Service staff must be able to see the sample inlet joint of a flow cuvette through its front window. Please design the small block that holds this joint.

It fills a ground rebate in a black quartz body, fused in at the back and below. With x across, y along the beam and z up from the cuvette's base, the rebate spans x ±4.8, y −5 to −2 and z 11.5 to 15.5 mm. The window is fused on at y −5. The body's top side corners are bevelled 0.2 mm.

The inlet tube comes from above at x 3, y −3.5: 1.2 mm outside, 0.7 mm bore, its end ground to a 118° cone with the bore's edge at z 11.82. It is cemented in. A 0.7 mm hole in the body carries on below.

Loads are 3 bar inside and an 11 N upward pull on the tube. It meets water and 70% ethanol at 4 to 50 °C. We build 2,000 cuvettes a year.

The joint has to be seen and the block has to fuse to quartz, so it is clear quartz glass. It is sawn from bar and ground on the two faces that bond in the rebate. The hole is drilled once it is fused in, so that it lines up with the body's, and the front is lapped and polished flush with the body for the window.

One stepped hole does the work. The socket is 1.3 mm across and 3.5 mm deep, which leaves 0.05 mm round the tube for cement. Its 118° drill point is the seat for the tube's cone, and a 0.7 mm hole goes on through the floor, flush with the tube's bore. The pull puts 11 / (π × 1.2 × 3.5) = 0.8 MPa on the cement.

The hole lies midway in the 3 mm thickness, with 0.85 mm of quartz in front and behind. A 0.2 mm bevel on the lower rear edge keeps the block off the rebate's corner, so its back and underside can both close. The top side corners carry the body's 0.2 mm bevel.

CAD program (CadQuery, mm):

```python
"""Port block. The origin is the middle of its underside, at x 0, y -3.5, z 11.5 in the cuvette; the axes run the same way."""

from math import radians, tan
import cadquery as cq

PATH = 10  # light path, the black body's thickness
BLOCK_W = 9.6
PORT_H = 4
PORT_T = 3  # it lies in a rebate; behind it the black body runs up to its full height and masks the beam
PORT_Y = -(PATH - PORT_T) / 2
TOP_BEVEL = 0.2
POINT_ANGLE = 118  # of the drills
POINT_SLOPE = tan(radians(90 - POINT_ANGLE / 2))
TUBE_WALL = 0.25
INLET_AT = (3, -3.5)
INLET_D = 1.2
SOCKET_DEPTH = 3.5
SOCKET_PLAY = 0.1  # room for the cement, behind the seat


def blind_hole(d, depth):
    """The room of a drilled hole with its point, from z = 0 down."""
    return (
        cq.Workplane("XZ")
        .polyline([(0, 0), (0, -depth - d / 2 * POINT_SLOPE), (d / 2, -depth), (d / 2, 0)])
        .close()
        .revolve(360, (0, 0, 0), (0, 1, 0))
    )


inlet = (INLET_AT[0], INLET_AT[1] - PORT_Y, PORT_H)
block = (
    cq.Workplane("XY")
    .box(BLOCK_W, PORT_T, PORT_H, centered=(True, True, False))
    .faces(">Z").edges("|Y").chamfer(TOP_BEVEL)
    .faces("<Z").edges(">Y").chamfer(TOP_BEVEL)  # clears the rebate's corner
    .faces(">Z").workplane(origin=inlet).hole(INLET_D - 2 * TUBE_WALL)
    .cut(blind_hole(INLET_D + SOCKET_PLAY, SOCKET_DEPTH).translate(inlet))
)

result = block
```
